A safety lock on an exoskeleton's knee grips by tilted plates. While the machine runs, a small air piston presses these flat; when air is lost, springs must push the piston back, or the knee won't lock.

Datum: top of the plates when flat, z up.

- Plates tilt in a room that reaches up to z = 3, and lift the piston by 1.4 mm when they lock.
- Bore: 12 mm, from z = 3 to a closed end at z = 14.5.
- Air enters by a 2.5 mm side hole centred at z = 12.5, which must never be covered.
- Air: 0.2 to 0.6 MPa; built for 1 MPa.
- Springs push back with about 14 N when locked and 24 N when flat.
- Monthly service; it may stand unused for weeks.
- Six a year.

Return matters more than a perfect seal here, since only 14 to 24 N bring the piston back. A normal O-ring squeeze could hold it fast. The groove's root is therefore 9.35 mm, which squeezes a 1.5 mm cord by only about a tenth. I estimate 5 N of drag when greased, and about 15 N after long standing, which is 1 N more than the springs have left when locked, though they start it from flat with 24 N; both are to be tested.

On the 12 mm bore, 0.2 MPa gives 23 N. That beats 14 N of spring and 5 N of drag, so the plates begin to let go at the lowest supply; after long standing they may need 0.26 MPa. They lie fully flat only from about 0.26 MPa.

A nose 5 mm across and 3 mm long reaches through the plates' room, while the 11.8 mm body stays in the bore. The whole piece is 10 mm long. Lifted by 1.4 mm, it ends at z = 11.4, a little above the air hole's lower edge at z = 11.25. The hole stays open, as the piston's 0.3 mm chamfer starts at z = 11.1. All of it is round, so it is turned from 7075 bar.

The model, in CadQuery:

```python
"""Lock piston."""

import cadquery as cq

LEAD_IN = 0.5
SEAL_GROOVE = 2.15
LOCK_BORE = 12
LOCK_PISTON = 10
LOCK_NOSE = (5, 3)
LOCK_SEAL = 6.5
LOCK_GROOVE = 9.35  # root of the piston's groove: its greased O-ring is squeezed lightly, as the springs must push it back


def half_section(points):
    """The half section of a turned piece, from (diameter, z) points."""
    return cq.Workplane("XZ").polyline([(d / 2, z) for d, z in points]).close()


(nose, tall), d, root, low, high = LOCK_NOSE, LOCK_BORE - 0.2, LOCK_GROOVE, LOCK_SEAL - SEAL_GROOVE / 2, LOCK_SEAL + SEAL_GROOVE / 2
piston = half_section([(0, 0), (nose - 1, 0), (nose, LEAD_IN), (nose, tall), (d, tall), (d, low), (root, low), (root, high), (d, high), (d, LOCK_PISTON - 0.3), (d - 0.6, LOCK_PISTON), (0, LOCK_PISTON)]).revolve(360, (0, 0, 0), (0, 1, 0))

result = piston
```
